Set by fingers alone, this part keeps the PTFE plug of a column's tap drawn into its seat, and comes off whenever the tap is cleaned. It runs on the plug's M8 × 1.25 tail, which has a 0.8 mm end chamfer and a flat that removes about a quarter of the thread's turn, and it squeezes an O-ring, 8 mm inside and 12 mm outside, until the ring pushes back with 45 N. Tightening takes about 90 N·mm; solvent splashes and drying at up to 110 °C are to be expected, with 3,000 made yearly.

The soft PTFE thread sets the length. At 7 mm, less the tail's 0.8 mm chamfer and the nut's own 0.5 mm one, 5.7 mm engages. Counting three quarters of the turn and of the thread's thickness, shear at the tail's 6.5 mm root is 45 / (π × 6.5 × 5.7 × 0.75 × 0.75) = 0.7 MPa.

The nut is 15 mm across, so its flat face covers the O-ring, and 90 N·mm needs only 12 N at the rim. Twenty shallow flutes give fingers a grip.

I mould it in polypropylene, which bears the splashes and the heat and forms thread and flutes in one shot. The flutes run along the pull and hold the part while the thread core unscrews. The outside has 1° of draft, and the edges are rounded, 0.5 mm at the bearing face and 1 mm at the outer end. Chamfers at both ends of the bore lead the thread in.

The model, in CadQuery:

```python
"""Nut."""

from math import radians, tan
import cadquery as cq

LEAD_IN = 0.5
THREAD_D = 8
NUT_D, NUT_L, NUT_R, NUT_EDGE_R, FLUTES, FLUTE_R, DRAFT = 15, 7, 1, 0.5, 20, 0.5, 1
NUT_TOP_R = NUT_D / 2 - NUT_L * tan(radians(DRAFT))

nut = (
    cq.Workplane("XZ")
    .polyline([(0, 0), (NUT_D / 2, 0), (NUT_TOP_R, NUT_L), (0, NUT_L)])
    .close()
    .revolve(360, (0, 0), (0, 1))
    .faces("<Z").edges().fillet(NUT_EDGE_R)
    .faces(">Z").edges().fillet(NUT_R)
)

flute = cq.Solid.makeCone(FLUTE_R, FLUTE_R + NUT_L * tan(radians(DRAFT)), NUT_L)
flutes = (
    cq.Workplane("XY")
    .polarArray(NUT_D / 2 + FLUTE_R / 4, 180 / FLUTES, 360, FLUTES)
    .eachpoint(lambda loc: flute.moved(loc))
)

result = (
    nut.cut(flutes)
    .faces(">Z").workplane(origin=(0, 0, 0)).hole(THREAD_D)
    .faces("%CYLINDER").edges("%CIRCLE").chamfer(LEAD_IN)
)
```
